Each blade of a folding drum-mixer impeller swings through 90° at every start and stop, and needs a pivot that stays in for good yet never pinches it. From the outer face of the near cheek, the hub's fork has a 4.1 mm hole through metal from 0 to 3.2 mm, a gap to 8.8 mm, and a 3.1 mm hole through the far cheek to 12 mm; the blade's eye in the gap is 5 mm wide with a 4.3 mm hole. A thrust of 20 N acting 30 mm out is held by a stop as little as 2 mm from the pivot's axis, which loads the pivot with 20 × 30/2 = 300 N, under water, detergents or solvents; with six in every mixer, 6,000 are made a year.

An ordinary rivet would draw the fork's cheeks together and jam the blade, which has only 0.6 mm of side play. I therefore make a shoulder rivet that grips one cheek only.

- **Shank:** Ø4 mm, ending in a step at 8.8 mm that rests on the inner face of the far cheek.
- **Tail:** Ø3 mm, through the far cheek and riveted over outside to a head of Ø4.5 × 1.2 mm. The riveting force stays between step and head.
- **Head:** Ø6 × 1.5 mm, standing 0.3 mm off the near cheek, so setting the rivet can't close the fork.

The tail is the weakest section. The shank has 0.05 mm of play all round in the near cheek, so at first the tail may have to hold the whole 300 N, as much as 3.1 mm from the step when the eye lies against the near cheek. That would bend it to 930/2.65 = 351 N/mm², against a yield of about 205 for soft 316, and just past the 205 × 3³/6 = 920 N mm at which it folds. So it gives, until the shank has leant by 0.05 mm, a third of a degree, and the near cheek holds it too. Under load the tail stays near its yield, but it can't fold further: to carry half the load, 150 N, acting 1.6 mm from the step, it need hold only 240 N mm. Soft 316 also resists the liquids and is ductile enough to rivet cold.

At 6,000 a year I head the pins from wire: the tail is extruded and the head upset, with no chips to cut. Extruding hardens the tail, so the pins are then solution-annealed, to be soft again for riveting.

The part in OpenSCAD (millimetres):

```openscad
// Hinge pin. Shoulder rivet, as set: it grips only the far cheek, so that the blade stays free.

$fn = 96;

PIN_D = 4;
PIN_TAIL_D = 3;
// diameter, height; the head stands off its cheek, so that riveting can't close the fork
PIN_HEAD = [6, 1.5];
PIN_SET_HEAD = [4.5, 1.2];
PIN_LIFT = 0.3;
FORK_W = 12;
FORK_GAP = 5.6;
PIN_SHOULDER = -(FORK_W + FORK_GAP) / 2;
SET_HEAD_R = 0.8;  // corner radius

// The (r, z) half section of the set rivet, from the head down; z = 0 is the outside of the near cheek.
module hinge_pin_outline() {
    head = PIN_HEAD[0] / 2;
    top = PIN_LIFT + PIN_HEAD[1];
    set_head = PIN_SET_HEAD[0] / 2;
    end = -FORK_W - PIN_SET_HEAD[1];
    steps = $fn / 4;

    polygon(concat(
        [
            [0, top],
            [head - 1, top],
            [head, top - 0.7],
            [head, PIN_LIFT],
            [PIN_D / 2, PIN_LIFT],
            [PIN_D / 2, PIN_SHOULDER],
            [PIN_TAIL_D / 2, PIN_SHOULDER],
            [PIN_TAIL_D / 2, -FORK_W],
            [set_head, -FORK_W]
        ],
        [for (i = [0:steps]) let (a = -90 * i / steps)
            [set_head - SET_HEAD_R + SET_HEAD_R * cos(a), end + SET_HEAD_R + SET_HEAD_R * sin(a)]],
        [[0, end]]
    ));
}

rotate_extrude()
    hinge_pin_outline();
```
